Two fixed slide pads per machine, 120 a year, guide the blade beam of a sheet metal shear at the lower front of its columns. The beam's steel slider, 38 mm wide (2 to 40 from the frame's inner face), runs past at up to 0.16 m/s over an 88 mm stroke and presses with up to 10 kN; a 9 mm grease hole in its face travels along the line 21 from the same datum. The pad sits on a milled seat 17 mm from the slider's face, held by two M8 threads 110 apart on that line; 15 above the upper one the seat ends at a step 2 mm high. A connecting rod swings past 44 from the datum. Scale falls from the cut, and a felt wiper above the pad keeps it off.

This pad sets the slider's position, takes 10 kN and must keep out of the rod's way. Bronze CuSn12 runs well on steel with grease. I make it 38 wide, the slider's own width, so the rod passes with 4 mm to spare, and 139 long, which leaves 14.5 beyond each screw. The seat's step stands 15 beyond the upper one, so the pad clears it by 0.5; at 140 long it would have no clearance, and a pad or seat a few tenths out wouldn't let it lie flat. After grooves and screw holes about 4100 mm² bear, so the pressure is 2.4 N/mm2.

It is milled from cast bar: back and sides first, then the sliding face, which makes the 17 mm thickness true to the back.

The M8 screws are countersunk 1 mm below the face, so that wear doesn't bring their heads onto the slider. A groove 4 wide and 1 deep follows the path of the grease hole, and two cross grooves spread the grease. All of them end inside the face, so the grease isn't simply pushed out.

The model, in build123d:

```python
"""Lower gib. It is fixed, and narrow so that the connecting rod swings past"""

from build123d import *

Y = Vector(0, 1, 0)
CUT = Mode.SUBTRACT
CLEAR = {4: 4.5, 5: 5.5, 6: 6.6, 8: 9, 10: 11, 12: 13.5, 16: 17.5}  # ISO 273 clearance holes
SLIDER_X = (2, 40)
GIB_ROOM = 15
GIB_MIDDLE = sum(SLIDER_X) / 2
GIB_GROOVE = (4, 1)
GIB_LAND = 8
LOWER_GIB = (139, 110)  # its length ends 0.5 short of the seat's step
GIB_SEAT = 2


def block(x, y, z, mode=Mode.ADD):
    """A box between two values on each axis."""
    with Locations((min(x), min(y), min(z))):
        Box(abs(x[1] - x[0]), abs(y[1] - y[0]), abs(z[1] - z[0]), align=Align.MIN, mode=mode)


def about(size, middle=0):
    return middle - size / 2, middle + size / 2


def facing(point, way, x_dir=None):
    """A place whose z points along way."""
    return Plane(point, x_dir=x_dir, z_dir=way).location


def rounds(points, way, d, length, mode=Mode.ADD):
    """Cylinders that start at the points and run along way."""
    with Locations(*[facing(point, way) for point in points]):
        Cylinder(d / 2, length, align=(Align.CENTER, Align.CENTER, Align.MIN), mode=mode)


def drill(points, way, d, depth):
    rounds(points, way, d, depth, CUT)


def lead_in(points, way, d, edge=1):
    """Chamfers the mouths of holes."""
    with Locations(*[facing(point, way) for point in points]):
        Cone(d / 2 + edge, d / 2, edge, align=(Align.CENTER, Align.CENTER, Align.MIN), mode=CUT)


def countersink(points, way, thread, depth, sunk=0):
    """Clearance holes for ISO 10642 screws, whose heads lie flush or so far under the face."""
    drill(points, way, CLEAR[thread], depth)
    lead_in(points, way, thread, 0.62 * thread + sunk)


def grease_tracks(length):
    """The grooves in a gib's face as lines in (x, z): one that the slider's grease hole runs along, and two across it."""
    across = (SLIDER_X[0] + GIB_LAND, SLIDER_X[1] - GIB_LAND)
    return [[(GIB_MIDDLE, z) for z in about(length - 2 * GIB_LAND)], *[[(x, z) for x in across] for z in about(0.6 * length)]]


def grease_grooves(length):
    width, depth = GIB_GROOVE
    with BuildSketch(Plane.XZ, mode=Mode.PRIVATE) as grooves:
        for start, end in grease_tracks(length):
            SlotCenterPoint((Vector(start) + Vector(end)) / 2, end, width)
    extrude(grooves.sketch, depth, dir=-Y, mode=CUT)


with BuildPart() as gib:
    length, pitch = LOWER_GIB
    block(SLIDER_X, (-GIB_ROOM - GIB_SEAT, 0), about(length))
    countersink([(GIB_MIDDLE, 0, z) for z in about(pitch)], -Y, 8, GIB_ROOM + GIB_SEAT, sunk=1)
    grease_grooves(pitch - 2 * GIB_LAND)

result = gib.part
```
